Each finger of a robot hand hinges on a base fixed to the palm's frame. Datum: knuckle axis in the finger's middle plane; x to the fingertip, y to the palm, mm.

- Frame: seating face y=3.4 in a 13.1 wide register, front edge x=−13, M2.5 screws from the back at x=−18 and −25.5.
- Knuckle: two flanged bushes, seat Ø3.5, flanges seated 7.6 apart.
- Coupling links: Ø2 pin at (−2.76, 4.41); links run 2.65 either side of the middle.
- Two 1 mm cranks turn on the bushes, 0.95 to 1.95 from the middle, hub radius 2.75. Their pin swings on radius 11.6 from −124° to −39°, with the 1.8 mm tongue of the servo's Ø5 rod between them.
- The finger's cheeks are 8.5 apart.
- The open finger must come to rest against this part at x=−1.5, y −5 to −8, with up to 860 N (78 N at the fingertip, 72 mm out).
- Dry rooms; 4,000 a year.

Everything here crowds round a 3.5 mm bore, while 860 N arrives beside it. That calls for strong metal in small sections, so I mill 7075 from bar.

The foot lies under the frame with 4.2 mm of thread for each screw. A 3 mm wall in front of it bears on the frame's edge. The neck is 7.8 mm wide, to pass between the finger's cheeks, and 7.8 mm deep. With 78 N at the fingertip, 72 mm out, its root sees 6.4 N m over 79 mm³, or 81 MPa.

A 4 mm slit takes both cranks and leaves a 1.8 mm cheek on each side for the bushes. The finger's stop is a horn split into two prongs, 5.3 mm apart, so cranks and rod swing between them. The link pin sits in a tongue 5.2 mm wide, which leaves 0.05 mm to each link.

The model, in build123d:

```python
"""Finger base."""

import math
from build123d import *

def polar(radius, angle, about=(0, 0)):
    return (about[0] + radius * math.cos(math.radians(angle)), about[1] + radius * math.sin(math.radians(angle)))


def heading(a, b):
    return math.degrees(math.atan2(b[1] - a[1], b[0] - a[0]))


PIN_D = 2
BUSH_D = 3.5
END_PLAY = 0.05
MILL_R = 1.6
ROD_END_T = 1.8
TONGUE_SLOT = ROD_END_T / 2 + END_PLAY
KNUCKLE = (0, 0)
BASE_PIN = polar(5.2, 122)
ROCKER_T = 1
STOP_FACE = -1.5
TONGUE_HALF, LUG_HALF, LUG_R, PIN_LUG_R, LUG_SEAT_D = 2.6, 3.8, 3, 2.1, 6  # the links lie beside the tongue, the bushes' flanges on the lug
HORN_TOP, HORN_INNER, HORN_OUTER, HORN_ROOT = -8.2, 2.65, 3.9, -4  # the open finger rests on the horn, which keeps its load off the servo
BASE_HALF, BASE_FACE, BASE_WALL, BASE_FOOT = 6.5, -10, 3, (-29, 7.6)
BASE_NECK = (-2.2, 5.6)  # a finger that is folded past shut lands on the neck's palm side, which keeps it off the pin lug
BASE_SCREWS, BASE_SCREW_D = [(-18, 0), (-25.5, 0)], 2.5  # driven from the back, under the servo's nose
LINK_ROOM, ROCKER_SLIT = (-5.2, 2.2), (TONGUE_SLOT + ROCKER_T + END_PLAY, 2.95, 143)  # the slit's half width, and its floor's distance and bearing
FRAME_PALM = -4
REGISTER = 0.6


def at_z(z):
    return Plane.XY.offset(z)


def upward(edges):
    face = Face(Wire(edges))
    return face if face.normal_at().Z > 0 else -face


def outline(*corners):
    """A polygon through corners (x, y) or (x, y, radius)."""
    points, ends, edges = [Vector(*c[:2]) for c in corners], [], []
    for k, corner in enumerate(corners):
        p = points[k]
        if len(corner) < 3 or not corner[2]:
            ends.append((p, None, p))
            continue
        a, b = (points[k - 1] - p).normalized(), (points[(k + 1) % len(points)] - p).normalized()
        half = math.acos(a.dot(b)) / 2
        run = corner[2] / math.tan(half)
        ends.append((p + a * run, p + (a + b).normalized() * corner[2] * (1 / math.sin(half) - 1), p + b * run))
    for (start, middle, end), following in zip(ends, ends[1:] + ends[:1]):
        if middle is not None:
            edges.append(Edge.make_three_point_arc(start, middle, end))
        if (following[0] - end).length > 1e-6:
            edges.append(Edge.make_line(end, following[0]))
    return upward(edges)


def rect(x0, x1, y0, y1, radius=0):
    return outline((x0, y0, radius), (x1, y0, radius), (x1, y1, radius), (x0, y1, radius))


def disc(centre, radius):
    return Pos(*centre) * Face(Wire.make_circle(radius))


def waist(first, second, radius):
    """The web that rounds the notch between two circles (centre, radius), on the left of the way from the first to the second."""
    (a, ra), (b, rb) = first, second
    span = math.dist(a, b)
    centre = polar(ra + radius, heading(a, b) + math.degrees(math.acos((span**2 + (ra + radius) ** 2 - (rb + radius) ** 2) / (2 * span * (ra + radius)))), a)
    return outline(a, b, centre) - disc(centre, radius)


def facing(spots, y, way):
    """Hole positions (x, z) on a face at y that looks along +y or -y."""
    return [Plane((x, y, z), z_dir=(0, way, 0)) for x, z in spots]


def bush_seat(at):
    """A reamed bore for two bushes, with a spot face for each flange."""
    with BuildPart() as seat:
        extrude(disc(at, BUSH_D / 2), LUG_HALF, both=True)
        for side in (1, -1):
            extrude(at_z(side * LUG_HALF) * disc(at, LUG_SEAT_D / 2), side)
    return seat.part


def finger_base_blank():
    """A foot under the frame, a wall before its edge, a solid neck, and the lug with its stop horn."""
    rear, under, (low, high) = BASE_FACE - BASE_WALL, -FRAME_PALM - REGISTER, BASE_NECK
    with BuildPart() as base:
        with BuildSketch() as side_view:
            add(outline((BASE_FOOT[0], under), (rear, under), (rear, low), (BASE_FACE + 0.6, low, 2.2), (-4.5, HORN_TOP, 1), (STOP_FACE, HORN_TOP), (STOP_FACE, high), (BASE_FACE, high, MILL_R),
                        (BASE_FACE, BASE_FOOT[1], 0.4), (*BASE_FOOT, 0.5)))
            add([disc(KNUCKLE, LUG_R), disc(BASE_PIN, PIN_LUG_R), waist((BASE_PIN, PIN_LUG_R), (KNUCKLE, LUG_R), MILL_R)])
            fillet(side_view.vertices().sort_by_distance((STOP_FACE, -LUG_R))[0], MILL_R)
            add(disc((rear - 0.8, under - 1.3), MILL_R), mode=Mode.SUBTRACT)  # relief for the frame's edge
        extrude(amount=BASE_HALF, both=True)
        for side in (1, -1):
            extrude(at_z(side * HORN_OUTER) * rect(BASE_FACE, 10, -10, 10), side * 5, mode=Mode.SUBTRACT)
            extrude(at_z(side * TONGUE_HALF) * rect(LINK_ROOM[0], 10, LINK_ROOM[1], 12, 2.2), side * 5, mode=Mode.SUBTRACT)
    return base.part


half, floor, bearing = ROCKER_SLIT
with BuildPart() as base:
    add(finger_base_blank())
    extrude(Rot(0, 0, bearing) * rect(-15, floor, -15, 15), half, both=True, mode=Mode.SUBTRACT)
    extrude(rect(-15, 5, -15, HORN_ROOT), HORN_INNER, both=True, mode=Mode.SUBTRACT)
    add(bush_seat(KNUCKLE), mode=Mode.SUBTRACT)
    with Locations(BASE_PIN):
        Hole(PIN_D / 2)
    with Locations(facing(BASE_SCREWS, BASE_FOOT[1], 1)):
        Hole(BASE_SCREW_D / 2, 5)

result = base.part
```
